- The lid of a toy DJ desk: it carries two discs, lit knobs and a lamp board, and a child leans on it with 90 N.
- Datum: z from the floor, x from the centre, front toward -y. Left is the toy's own left, +x.
- Desk rim at z 69: 106 mm wide, y -68.5 to -3, wall 1.8 mm. In front, between x ±29, the rim is the top edge of a window, whose flange rises to z 71 behind the lid's skirt, 2 mm in from the outside. Screws rise through seats at (±47, -49.5) and (±42, -15); the sockets above them are 4.9 mm wide with floors at z 65.8.
- Discs: 45.6 mm across, centred at (±28, -28), undersides at z 77.4. Each has a 4.6 mm pivot reaching z 73, a bearing face at z 80.7, and a 2.4 mm pin 18 mm toward the front, reaching 2.4 mm down. The left disc turns from -19 to 3 degrees; the right one stays still.
- Lamp board: top face at z 62, holes at (±12, -51).
- Four round knobs, 7.4 mm, at (±42, -57) and (±23, -61), come up from below. On the same strip are two pointed keys, in front of and behind (0, -59.5), and two fader tracks, centred at (0, -29) and (0, -12.5).
- 200,000 a year.

A wide, detailed cover that must take a child's weight suits a single ABS moulding with 1.8 mm walls. Its skirt stands on the desk's rim, so a lean goes into the wall, and in front into the window, but not into the screws. Four 4.6 mm bosses drop into the desk's sockets and place the lid.

The top slopes 1.8 degrees to the front, but each disc gets a level pad. The underside keeps its slope there, so the wall under a disc runs from 1.3 mm at the rear to 2.7 mm in front. A bush rises to z 80.7 and carries the disc by its pivot, 0.6 mm clear of the pad, so the left disc turns without rubbing. Its pin runs in a curved slot whose ends are the stops. On the right, a 2.6 mm round hole holds the pin still. Under the left bush 0.3 mm is left free, so the pivot's screw cannot clamp that disc.

Four 6 mm holes round each pivot let light up. Two posts reach down to z 62 for the lamp board. Dials and arcs are engraved 0.25 mm deep.

CAD program (build123d, mm):

```python
"""Desk top."""

import math
from bisect import bisect
from build123d import *

WALL = 1.8
DRAFT, PIN_DRAFT = 1, 0.6
PILOT_D = 1.9
BOSS_D = 4.6
SEAM_Z = 9
CAP_Z = 69
DESK = {
    SEAM_Z: [(0, -52.5), (7, -52.5), (13, -52), (17, -51), (29, -49), (33.5, -45.5), (35.5, -40.5), (36, -35), (35.5, -29), (34, -24), (30.5, -20), (23, -17), (12, -16), (0, -16)],
    20: [(0, -55), (8, -55), (15.5, -54.5), (20, -51.2), (29, -49.5), (34, -46), (36, -41), (36.5, -35), (36, -29), (34.5, -23.5), (31, -19.5), (23, -16.5), (12, -15.5), (0, -15.5)],
    30: [(0, -58.5), (9, -58.5), (18, -57.5), (23.5, -51.8), (29.5, -50.5), (35, -46.5), (37, -41), (37.5, -35), (37, -29), (35, -23), (31.5, -19), (23, -16), (12, -15), (0, -15)],
    40: [(0, -62.5), (10, -62.5), (21, -61.5), (27, -53.8), (31.5, -52.5), (37, -48.5), (38.5, -42.5), (39, -36), (38.5, -29), (36.5, -23), (32.5, -18), (24, -14.5), (12, -14), (0, -14)],
    45: [(0, -65), (11, -64.5), (22.5, -63.5), (29.5, -58.5), (35, -55.5), (40, -50.5), (41.5, -44), (41.5, -37), (41, -29), (39, -22.5), (34, -17), (25, -13), (12, -12.5), (0, -12.5)],
    52: [(0, -66.5), (12, -66.5), (24.5, -65), (33.5, -63), (41, -59), (45.5, -53.5), (47, -46), (47, -38.5), (46.5, -29), (44, -21), (38, -14.5), (27, -10), (12, -10), (0, -10)],
    60: [(0, -67.5), (13, -67.5), (26.5, -66), (36, -64.5), (44, -61), (49, -55), (50.5, -47.5), (50.5, -39.5), (51, -29), (48.5, -19), (41.5, -11), (28, -6), (12, -7.5), (0, -8)],
    CAP_Z: [(0, -68.5), (14, -68), (29, -66.5), (38, -65), (46, -62), (51, -56), (52.5, -48), (52, -40), (53, -28), (51, -18), (43, -8), (28, -3), (12, -5.5), (0, -6.5)],
}
DESK_RUN = [0, 10, 22, 30, 39, 46, 53, 60, 68, 77, 86, 98, 112, 124]  # distance along the outline
CREASE_POINT, CREASE_FADE = 3, (40, 52)  # the facet beside the window, and the heights between which it runs out
CAP_SCREWS = [(47, -49.5), (42, -15)]
CAP_SCREW_Z = 64
DISC_X, DISC_Y, DISC_Z = 28, -28, 77.4
DISC_R = 22.8
RIM_R = 24.3
RIM_HIGH = 0.5
TOP_Z, TOP_SLOPE, TOP_EDGE = 76.6, 1.8, 1.2
POST_D, POST_LONG, BUSH_HIGH, DISC_GAP = 4.6, 4.4, 3.3, 0.6  # a disc's pivot, on whose bush the disc hangs clear of its pad
LIGHT_R, LIGHT_D = 7.6, 6
STOP_R, STOP_D, DISC_STOPS = 18, 2.4, (-19, 3)  # the pin under each disc, and how far the left one turns
KNOBS = [(42, -57), (23, -61)]
KNOB_D = 7.4
ARROW_Y, ARROW_GAP, ARROW = -59.5, 0.6, [(-3.5, 0), (3.5, 0), (3.5, 2.2), (0, 5.4), (-3.5, 2.2)]
FADER_Y, FADER_LONG, CROSS_Y, CROSS_LONG = -29, 17, -12.5, 11
DIALS, DIAL_EARS = [(12.5, -61, 0), (32.5, -59.5, 17)], 34  # each dial with the way that its two ears straddle
GRILLE, GRILLE_PITCH = (47, -49.5), 1.5
FAN_Y, FAN_RADII, FAN_REAR = -33, [12, 14, 16, 18, 20], -39.8
ENGRAVE = 0.25
LAMP_SCREW = (12, -51)
LAMP_Z = 62
UP = Vector(0, 0, 1)
DOWN = Vector(0, 0, -1)
ACROSS = Vector(1, 0, 0)
TOP = Plane((0, 0, TOP_Z - DISC_Y * math.tan(math.radians(TOP_SLOPE))), ACROSS, UP.rotate(Axis.X, TOP_SLOPE))


def slope(angle):
    return math.tan(math.radians(angle))


def both(*spots):
    """Each spot and its mirror image across x = 0."""
    return [(side * x, *rest) for x, *rest in spots for side in (-1, 1)]


def cone(at, way, length, d, draft=0.0):
    """A pin of diameter d at its start, that grows along its way by the draft."""
    plane = Plane(at, z_dir=way)
    return Solid.make_cone(d / 2, d / 2 + length * slope(draft), length, plane) if draft else Solid.make_cylinder(d / 2, length, plane)


def pilot(at, way, length):
    """The hole for a tapping screw, from its mouth."""
    return cone(at, way, length, PILOT_D, -PIN_DRAFT)


def puck(r, thick, edge):
    """A disc about the origin with rounded edges."""
    with BuildPart() as disc:
        Cylinder(r, thick)
        fillet(disc.edges().filter_by(GeomType.CIRCLE), edge)
    return disc.part


def curve(knots, rows, at):
    """The row at a place between the knots, on curves that never overshoot the rows."""
    steps = [b - a for a, b in zip(knots, knots[1:])]
    rates = [[(v - u) / h for u, v in zip(a, b)] for a, b, h in zip(rows, rows[1:], steps)]
    slopes = [rates[0], *([2 * p * q / (p + q) if p * q > 0 else 0 for p, q in zip(a, b)] for a, b in zip(rates, rates[1:])), rates[-1]]
    k = min(max(bisect(knots, at) - 1, 0), len(steps) - 1)
    t, h = (at - knots[k]) / steps[k], steps[k]
    return [(1 + 2 * t) * (1 - t) ** 2 * a + t * (1 - t) ** 2 * h * p + t * t * (3 - 2 * t) * b + t * t * (t - 1) * h * q for a, b, p, q in zip(rows[k], rows[k + 1], slopes[k], slopes[k + 1])]


def desk_points(z, inset=0.0):
    """The left half of the desk's outline at a height, moved into the wall by the inset."""
    row = lambda h: curve(list(DESK), [[v for p in points for v in p] for points in DESK.values()], h)
    spots = lambda h: [Vector(x, y, z) for x, y in zip(row(h)[::2], row(h)[1::2])]
    h = min(z, CAP_Z)
    here, above, below, points = spots(h), spots(h + 1), spots(h - 1), []
    for k, p in enumerate(here):
        along = (here[k + 1] - p).normalized() + (p - here[k - 1]).normalized() if 0 < k < len(here) - 1 else ACROSS * (-1 if k else 1)
        inward = UP.cross(along).normalized()
        points.append(p + inward * inset * math.hypot(1, (above[k] - below[k]).dot(inward) / 2))
    return points


def desk_outline(z, inset=0.0):
    points, k, edges = desk_points(z, inset), CREASE_POINT, []
    before, after = [(points[i + 1] - points[i]) / (DESK_RUN[i + 1] - DESK_RUN[i]) for i in (k - 1, k)]
    sharp = curve([0, *CREASE_FADE, 2 * CAP_Z], [[1], [1], [0], [0]], z)[0]
    arrives, leaves = [(before + after + (before - after) * way * sharp) / 2 for way in (1, -1)]
    for side in (1, -1):
        mirrored = lambda spots: [Vector(side * p.X, p.Y, p.Z) for p in spots]
        for part, ways in ((slice(k + 1), [ACROSS, arrives]), (slice(k, None), [leaves, -ACROSS])):
            edges.append(Edge.make_spline(mirrored(points[part]), mirrored(ways), parameters=DESK_RUN[part], scale=False))
    return Wire(edges)


def cap_form(inset):
    """The desk top's outside, or with an inset the room under it."""
    low, high = CAP_Z - bool(inset), CAP_Z + 11
    with BuildPart() as form:
        add(Solid.make_loft([desk_outline(CAP_Z, inset).moved(Location((0, 0, low - CAP_Z))), desk_outline(high, inset + (high - low) * slope(1.5))], ruled=True))
        split(bisect_by=TOP.offset(-inset), keep=Keep.BOTTOM)
    return form.part


def top_z(y):
    return TOP_Z + (y - DISC_Y) * slope(TOP_SLOPE)


def arrow_outline(way, grow=0.0):
    """One of the two pointed keys in the middle of the knob row."""
    with BuildSketch() as key:
        Polygon(*[(x, ARROW_Y + way * (ARROW_GAP + y)) for x, y in ARROW[::way]], align=None)
        if grow:
            offset(amount=grow, kind=Kind.INTERSECTION)
            fillet(key.vertices(), 0.8)
    return key.sketch


def fader_outline(grow=0.0):
    with BuildSketch() as faders:
        for y, long, turn in ((FADER_Y, FADER_LONG, 90), (CROSS_Y, CROSS_LONG, 0)):
            with Locations(Location((0, y), turn)):
                Rectangle(long, 1.6 + 2 * grow)
                with GridLocations(long, 0, 2, 1):
                    Circle(1.3 + grow)
        with Locations((0, FADER_Y)):
            Circle(2.5 + grow)
        with Locations((0, CROSS_Y)):
            Rectangle(5.4 - 2 * grow, 4, mode=Mode.SUBTRACT)
    return faders.sketch


discs, seat = both((DISC_X, DISC_Y)), CAP_SCREW_Z + WALL
with BuildSketch() as lines:
    with Locations((0, FAN_Y)):  # the fan of arcs between the discs
        for r in reversed(FAN_RADII):
            Circle(r + 0.3)
            Circle(r - 0.3, mode=Mode.SUBTRACT)
        with PolarLocations((FAN_RADII[0] + FAN_RADII[-1]) / 2, 3, start_angle=255, angular_range=45):
            Rectangle(FAN_RADII[-1] - FAN_RADII[0], 0.5)
    with Locations((0, FAN_REAR)):  # its border
        Rectangle(2 * DISC_X, 0.5)
    with Locations(*discs):
        Circle(RIM_R + 1.8)
        Circle(RIM_R + 1.3, mode=Mode.SUBTRACT)
    with Locations((0, FAN_Y)):
        Circle(FAN_RADII[-1] + 0.3, mode=Mode.INTERSECT)
    with Locations((0, FAN_REAR + 0.25)):
        Rectangle(2 * DISC_X, FAN_RADII[-1], align=(Align.CENTER, Align.MAX), mode=Mode.INTERSECT)
    for x, y, turn in both(*DIALS):  # mock dials, each with two dotted ears
        with Locations(Location((x, y), turn if x > 0 else 180 - turn)):
            with PolarLocations(0, 2, start_angle=-DIAL_EARS, angular_range=4 * DIAL_EARS):
                for grow, mode in ((0.22, Mode.ADD), (-0.22, Mode.SUBTRACT)):
                    Polygon((3.4, -1.9 - grow), (6.3 + grow, -0.8 - grow), (6.3 + grow, 0.8 + grow), (3.4, 1.9 + grow), align=None, mode=mode)
                with Locations((5.2, 0)):
                    Circle(0.35)
            for r in (4.1, 2.9):
                Circle(r + 0.25)
                Circle(r - 0.25, mode=Mode.SUBTRACT)
    for x, y in both(GRILLE):
        with Locations(Location((x, y), math.copysign(20, -x))):
            with GridLocations(GRILLE_PITCH, GRILLE_PITCH, 3, 5):
                Circle(0.45)
with BuildPart() as room:
    add(cap_form(WALL))
    add([cone((x, y, seat), UP, 12, BOSS_D, PIN_DRAFT) for x, y in both(*CAP_SCREWS)], mode=Mode.SUBTRACT)
with BuildPart() as top:
    add(cap_form(0))
    fillet(top.faces().sort_by(Axis.Z)[-1].edges(), TOP_EDGE)
    for x, y in discs:  # a level pad with a bead round each disc
        with BuildSketch(Plane.XZ.offset(-y)):
            with BuildLine():
                Polyline((x + DISC_R + 0.3, DISC_Z), (x, DISC_Z), (x, TOP_Z - 2), (x + RIM_R, TOP_Z - 2), (x + RIM_R, DISC_Z))
                ThreePointArc((x + RIM_R, DISC_Z), (x + (RIM_R + DISC_R + 0.3) / 2, DISC_Z + RIM_HIGH), (x + DISC_R + 0.3, DISC_Z))
            make_face()
        revolve(axis=Axis((x, y, 0), UP))
        add(cone((x, y, DISC_Z - DISC_GAP), UP, DISC_GAP + 1, 2 * DISC_R + 0.4, 5), mode=Mode.SUBTRACT)
    add(room.part, mode=Mode.SUBTRACT)
    add([cone((x, y, seat), UP, CAP_Z - seat, BOSS_D, PIN_DRAFT) for x, y in both(*CAP_SCREWS)])
    add([pilot((x, y, seat), UP, 8) for x, y in both(*CAP_SCREWS)], mode=Mode.SUBTRACT)
    with BuildSketch(Plane.XY.offset(CAP_Z)):  # a hole keys the right disc; a slot limits the left one's turn
        with Locations((-DISC_X, DISC_Y - STOP_R)):
            Circle(STOP_D / 2 + 0.1)
        SlotArc(Edge.make_circle(STOP_R, Plane((DISC_X, DISC_Y, 0)), 270 + DISC_STOPS[0] + 1, 270 + DISC_STOPS[1] - 1), STOP_D + 0.6)
    extrude(amount=12, mode=Mode.SUBTRACT)
    for x, y in discs:  # the right screw seats on its bush, the left leaves its disc free
        low = DISC_Z - POST_LONG + (0.3 if x > 0 else 0)
        add([cone((x, y, low), UP, TOP_Z - 1 - low, POST_D + 2.8, DRAFT), cone((x, y, DISC_Z + BUSH_HIGH), DOWN, BUSH_HIGH + 1, POST_D + 2.3, DRAFT)])
        add([cone((x, y, CAP_Z), UP, 14, POST_D + 0.25), cone((x, y, TOP_Z - 1), UP, 6, POST_D + 0.25, PIN_DRAFT)], mode=Mode.SUBTRACT)
        with Locations((x, y, DISC_Z)), PolarLocations(LIGHT_R, 4):
            Cylinder(LIGHT_D / 2, 8, mode=Mode.SUBTRACT)
    for x, y in both(LAMP_SCREW):
        add(cone((x, y, LAMP_Z), UP, top_z(y) - LAMP_Z - 1, BOSS_D, PIN_DRAFT))
        add(pilot((x, y, LAMP_Z), UP, top_z(y) - LAMP_Z - WALL), mode=Mode.SUBTRACT)
    with BuildSketch(Plane.XY.offset(CAP_Z + 3)):  # openings for the knob strip
        with Locations(*both(*KNOBS)):
            Circle(KNOB_D / 2 + 0.15)
        add([arrow_outline(1, 0.15), arrow_outline(-1, 0.15), fader_outline(0.15)])
    extrude(amount=8, mode=Mode.SUBTRACT)
    with Locations(TOP.offset(0.3).location * Location((0, CROSS_Y))):  # the cross fader's knob
        add(puck(2.3, 2.6, 1.1))
    extrude(TOP.offset(-ENGRAVE) * lines.sketch, amount=0.6, mode=Mode.SUBTRACT)

result = top.part
```
